- This is the left wall of a closed, welded hull on a tracked carrier. Datum: x forward from mid-machine, z up from the ground, in mm.
- Floor and end walls are one folded sheet through (-900, 676), (-900, 400), (-760, 220), (780, 220), (892, 310), (892, 676). Its top lips reach 32 inward from each end.
- The lid seats at z 676 on six M6 threads, x -829 to 821 in steps of 330, 19 in from the wall's outer face.
- Square tubes to EN 10219 pass through: 50 mm at x -694, -132 and 427, centred on z 322.
- 30 mm tubes lie under the floor at x -437, -25 and 175, and must be held on their flanks.
- Drive bearing housing: 96 spigot at (758, 417), eight M8 on a 126 circle from 22.5 degrees. A thick plate behind locates it.
- Cable guides: 6 mm rod ends at x -90, 110 and 290, z 528 and 628.
- Three deck pads, 72 wide, each bring 2 kN down.
- 100 a year; rain and mud.

One sheet has to close the hull, seat the lid and place every tube for welding. I cut it by laser from 2 mm S235 and fold one lip. A deck pad's 2 kN over 72 x 2 mm is 14 MPa.

The lip is 32 mm wide and stops 33 mm short of each end, clear of the end walls' lips. The 1 mm gap to each of those, and the 2 x 6 mm bend relief in the wall beside it, are welded shut and ground flat, or rain would run in under the lid's seal. The lip's 8.7 mm holes take pressed-in M6 nuts.

The holes for the 50 mm tubes are 51 mm square with 4 mm corners, which admits tube at its size limits. Each tube lies on the hole's lower edge.

At the three floor tubes the wall reaches down 24 mm as a saddle, 52 mm wide at its foot and 100 at the top. Its 31 mm slot is open below, so a tube goes in from underneath and is welded on its flanks.

The housing's hole is 98 mm, as the plate behind does the locating. The outline is broken by 0.3 mm for hands.

The model, in CadQuery:

```python
"""Left side."""

import math
import cadquery as cq

WELD_GAP = 0.2  # between a cut or turned piece and the hole that locates it for welding
TUBE_GAP = 1
BRUSHED_EDGE = 0.3
CLEARANCE = {3: 3.4, 4: 4.5, 5: 5.5, 6: 6.6, 8: 9, 10: 11, 12: 13.5}  # ISO 273 medium
CLINCH = {4: (5.4, 7.9, 2), 5: (6.4, 8.7, 2), 6: (8.7, 11, 4)}  # shank, body, height
TRACK_PITCH = 60
CORD_DEPTH = 14
WHEEL_D = 200
BOGIE_X = (-437, 175)
UPPER_IDLER = (-736, 494)
TOP_RUN = UPPER_IDLER[1] + WHEEL_D / 2
CROSS_X = (-694, -132, 427)
CROSS_Z = 322
CROSS_TUBE = 50
CROSS_WALL = 2.5
BRACE_TUBE = 30
BRACE_WALL = 2
FLOOR_RIB_X = -25
SADDLE_H, SADDLE_TOP, SADDLE_FOOT = 24, 100, 52  # the wall reaches down to straddle each floor tube
TEETH = 20
PITCH_R = TEETH * TRACK_PITCH / (2 * math.pi)
ROOT_R = round(PITCH_R - CORD_DEPTH)
SPROCKET = (758, TOP_RUN - ROOT_R)
HOUSING_D = 96
HOUSING_CIRCLE = 126
HOUSING_SCREW = 8
HOUSING_SCREWS = 8
HULL_T = 2
HULL_REAR = -900
HULL_FRONT = 892
HULL_FLOOR, HULL_TOP, HULL_LIP, BEND_R = 220, 676, 32, 2
HULL_OUTLINE = ((HULL_REAR, HULL_TOP), (HULL_REAR, 400), (-760, HULL_FLOOR), (780, HULL_FLOOR), (HULL_FRONT, 310), (HULL_FRONT, HULL_TOP))
HULL_MID = (HULL_REAR + HULL_FRONT) / 2
LID_SCREW = 6
LID_SCREW_IN = 19
LID_SCREW_PITCH = 330
LID_SIDE_X = [HULL_MID + (k - 2.5) * LID_SCREW_PITCH for k in range(6)]
GUIDE_X = (-90, 110, 290)
GUIDE_Z = 578
GUIDE_H = 100
GUIDE_ROD = 6

GUIDE_HOLES = [(x, GUIDE_Z + way * GUIDE_H / 2) for x in GUIDE_X for way in (-1, 1)]
FLOOR_TUBE_X = (*BOGIE_X, FLOOR_RIB_X)

SIDE_VIEW = cq.Workplane("XZ")  # sketches in (x, z)
edge = BRUSHED_EDGE

start, end = HULL_REAR + HULL_LIP + 1, HULL_FRONT - HULL_LIP - 1
outer_r = BEND_R + HULL_T
relief = HULL_TOP - BEND_R - 2 * HULL_T


def rounded_bars(points, width, height, radius):
    """Rounded rectangles through the wall."""
    return cq.Workplane("XZ").pushPoints(points).rect(width, height).extrude(HULL_T).edges("|Y").fillet(radius)


def on_outline(e):
    """True for an edge of the sheet's outline, on either skin; false across the thickness and along the bend."""
    length, y = e.Length(), e.Center().y
    if abs(length - HULL_T) < 1e-3:
        across_wall = abs(e.startPoint().y - e.endPoint().y) > HULL_T / 2
        across_lip = abs(y + HULL_LIP) < 1e-3
        return not (across_wall or across_lip)
    along_bend = abs(length - (end - start)) < 1e-3 and y > -HULL_LIP / 2
    return not along_bend


wall = cq.Workplane("XZ").polyline(HULL_OUTLINE).close().extrude(HULL_T).edges("|Y").fillet(BEND_R + HULL_T)
for x in FLOOR_TUBE_X:
    saddle = (
        cq.Workplane("XZ", origin=(x, 0, HULL_FLOOR))
        .polyline([(-SADDLE_FOOT / 2, -SADDLE_H), (SADDLE_FOOT / 2, -SADDLE_H), (SADDLE_TOP / 2, 0), (-SADDLE_TOP / 2, 0)])
        .close()
        .extrude(HULL_T)
    )
    wall = wall.union(saddle)

# the tube is clamped against the saddle's rear flank
brace_points = [(x + TUBE_GAP / 2, HULL_FLOOR - BRACE_TUBE / 2) for x in FLOOR_TUBE_X]
wall = wall.cut(rounded_bars(brace_points, BRACE_TUBE + TUBE_GAP, BRACE_TUBE, 1.6 * BRACE_WALL))
wall = wall.cut(
    cq.Workplane("XZ", origin=(HULL_MID, 0, HULL_TOP))
    .rect(end - start + 2 * HULL_T, 2 * (HULL_TOP - relief))
    .extrude(HULL_T)
)

lip = (
    cq.Workplane("YZ", origin=(start, 0, 0))
    .moveTo(-HULL_LIP, HULL_TOP)
    .lineTo(-outer_r, HULL_TOP)
    .tangentArcPoint((0, HULL_TOP - outer_r), relative=False)
    .lineTo(0, relief)
    .lineTo(-HULL_T, relief)
    .lineTo(-HULL_T, HULL_TOP - outer_r)
    .tangentArcPoint((-outer_r, HULL_TOP - HULL_T), relative=False)
    .lineTo(-HULL_LIP, HULL_TOP - HULL_T)
    .close()
    .extrude(end - start)
)
part = wall.union(lip).edges().filter(on_outline).chamfer(edge)

# The tube lies on its lower edge, and the welding jig sets it sideways.
cross_points = [(x, CROSS_Z + TUBE_GAP / 2) for x in CROSS_X]
part = part.cut(rounded_bars(cross_points, CROSS_TUBE + TUBE_GAP, CROSS_TUBE + TUBE_GAP, 1.6 * CROSS_WALL))
part = (
    part.copyWorkplane(SIDE_VIEW)
    .pushPoints(GUIDE_HOLES)
    .circle((GUIDE_ROD + WELD_GAP) / 2)
    .cutBlind(HULL_T)
    .center(*SPROCKET)
    .circle((HOUSING_D + 2) / 2)
    .cutBlind(HULL_T)
    .polarArray(HOUSING_CIRCLE / 2, 180 / HOUSING_SCREWS, 360, HOUSING_SCREWS)
    .circle(CLEARANCE[HOUSING_SCREW] / 2)
    .cutBlind(HULL_T)
)
part = part.cut(
    cq.Workplane("XY", origin=(0, 0, HULL_TOP - HULL_T))
    .pushPoints([(x, -LID_SCREW_IN) for x in LID_SIDE_X])
    .circle(CLINCH[LID_SCREW][0] / 2)
    .extrude(HULL_T)
)

result = part
```
